Inside a stepper's height adjuster, a screw pushes a stem that swivels a little at every step. The part between them passes on the thrust and keeps a needle bearing centred.

- All of it runs in a 15.5 mm bore, greased.
- In front: the flat tip of an M10 screw, 8.8 mm across.
- Behind: a needle thrust bearing with its washers, 5 mm bore, 15 mm outside, 4 mm thick in all.
- Behind the bearing: the stem, 15 mm across, with a hole 5.2 mm wide and 15 mm deep in its end. The stem must turn freely and stay in line.
- Thrust: 4 kN in normal use, 8 kN at worst.
- The tip's load has to reach the bearing's washer over its full width.
- 50,000 a year, at very low cost.

A flat head with a thin pilot does both jobs, and this is the shape of a headed pin. Cold heading makes it from C10C wire without chips: one blow extrudes the pilot and the next upsets the head. Zinc plating protects it.

The head is 15 mm across, like the bearing, with 0.25 mm of clearance in the bore. It is 4 mm thick. Load that spreads at 45 degrees from the screw's 8.8 mm tip needs 3.1 mm to reach the full width. Under the tip, 8 kN on 61 mm² gives about 130 MPa.

The pilot is 4.9 mm thick, a running fit in the bearing and in the stem's hole. It is 18 mm long: 4 mm through the bearing and 14 mm into the stem. The last millimetre of the hole stays free, so thrust can only pass through the bearing. The pilot's tip and the head's front edge are rounded to 0.5 mm.

CAD program (FreeCAD, mm):

```python
"""Thrust pin. Its head lies on the screw's tip; its pilot carries the thrust bearing and runs greased in the stem."""

import FreeCAD as App
import Part
from FreeCAD import Vector

STEM_D = 15
THRUST_BORE = 5
THRUST_W = 4
PAD_T = 4
PILOT_HOLE = (5.2, 15)

r, pilot, tip = STEM_D / 2, THRUST_BORE / 2 - 0.05, PAD_T + THRUST_W + PILOT_HOLE[1] - 1

head = Part.makeCylinder(r, PAD_T)
pin = head.fuse(Part.makeCylinder(pilot, tip - PAD_T, Vector(0, 0, PAD_T))).removeSplitter()

end_edges = [e for e in pin.Edges if min(abs(e.CenterOfMass.z), abs(e.CenterOfMass.z - tip)) < 1e-4]
result = pin.makeFillet(0.5, end_edges)
Part.show(result)
```
